- 20,000 a year, two in each pressure gauge, one at each end of a small link.
- The link must swing freely on the screw: 0.76 mm sheet with a 4.0 mm eye.
- Datum: the face the screw tightens against.
- At one end that face belongs to a lug with an M2 thread 2.0 mm long; 4 mm behind it is free.
- At the other it belongs to a 1.21 mm lever with a 2.2 mm wide slot. An M2 nut 2.2 mm thick lies behind. The screw is loosened, slid along the slot and clamped again to calibrate the gauge.
- Driven from the front with a screwdriver. The dial's back is 6.3 mm in front of the datum.
- Load 0.3 N, the link swinging about 20° on the lever's screw and 1° on the lug's. Dry, -40 to +60 °C.

The screw must clamp hard while the link stays loose, so it needs a shoulder. This is 3.9 mm across and 1.0 mm long: the eye has 0.1 mm of play and the link 0.24 mm of end float. It also bridges the 2.2 mm slot with 0.85 mm on each side.

One length serves both ends. Lever and nut together are 3.41 mm thick, so the shank is 3.5 mm. In the lug it stands out 1.5 mm behind, where there is room.

The head is 5.5 mm across, enough to keep the 4 mm eye on, and 1.4 mm high. Its slot is 0.6 mm wide and deep. The screw ends 2.4 mm in front of the seat, well short of the dial.

At 20,000 a year it is cold headed from 304 wire, and the M2 thread is rolled.

The part in FreeCAD (millimetres):

```python
"""Link screw."""

import FreeCAD as App
import Part
from FreeCAD import Vector

LINK_W = 7.5
SHOULDER_D = 4
SHOULDER_L = 1
EYE_PLAY = 0.1
SCREW_D, SCREW_L, SCREW_HEAD_D, SCREW_HEAD_H, SCREW_SLOT = 2, 3.5, 5.5, 1.4, 0.6  # link screws

thread = Part.makeCylinder(SCREW_D / 2, SCREW_L, Vector(0, 0, -SCREW_L))
shoulder = Part.makeCylinder((SHOULDER_D - EYE_PLAY) / 2, SHOULDER_L)
head = Part.makeCylinder(SCREW_HEAD_D / 2, SCREW_HEAD_H, Vector(0, 0, SHOULDER_L))
screw = thread.multiFuse([shoulder, head]).removeSplitter()

top = SHOULDER_L + SCREW_HEAD_H
slot = Part.makeBox(LINK_W, SCREW_SLOT, SCREW_SLOT, Vector(-LINK_W / 2, -SCREW_SLOT / 2, top - SCREW_SLOT))

result = screw.cut(slot)
Part.show(result)
```
